We need the piece that holds a wheel motor's fixed axle down in its suspension arm. The axle is 16 mm across, with a flat 7 mm above its centre, and lies in an open-topped saddle. The arm is 24 mm wide along the axle. Its top face is 0.5 mm below the flat and has two M6 threads, 16 mm before and behind the axle's centre. Each screw pulls with 5 kN.

The motor twists the axle with up to 15 N m. The floor can lift it with 500 N, acting 53 mm outboard of the arm's middle. A brake stands 1 mm beyond the arm's outer side, and there is 56 mm of room fore and aft. It works near dusty indoor floors, in air that may be damp. Yearly need: 400.

The cap must press on the flat and never on the arm, so it is a plain bar that bridges the 0.5 mm step. The flat is 7.75 mm wide. With 10 kN on it, the axle would need 10,000 × 0.0039 = 39 N m to roll, against 15.

Thickness follows from bending. Each screw acts about 14 mm from the middle of its half of the flat's pressure. On a section 24 wide and 10 thick that gives 70,300 / 400 = 176 MPa, under the 235 MPa yield of S235. Width equals the arm's, which keeps clear of the brake. Across it the clamp resists 10,000 × 0.012 = 120 N m of tilting, against 27.

Length is 50 mm, which leaves 9 mm beyond each hole's centre. The holes are 6.6 mm. The outline is laser-cut from plate and the holes are drilled in a jig; the cap is then tumbled, and zinc-plated against damp.

CAD program (CadQuery, mm):

```python
"""Axle cap."""

import cadquery as cq

SWING_W = 24
AXLE_SCREW_Y, AXLE_CAP_T = 16, 10
CLEAR = {3: 3.4, 4: 4.5, 5: 5.5, 6: 6.6, 8: 9, 10: 11}
SIDES = (1, -1)

AXLE_SCREWS = [(0, way * AXLE_SCREW_Y) for way in SIDES]

result = (
    cq.Workplane("XY")
    .rect(SWING_W, 2 * AXLE_SCREW_Y + 18)
    .extrude(AXLE_CAP_T)
    .edges("|Z")
    .fillet(3)
    .faces(">Z")
    .workplane(origin=(0, 0, AXLE_CAP_T))
    .pushPoints(AXLE_SCREWS)
    .hole(CLEAR[6])
)
```
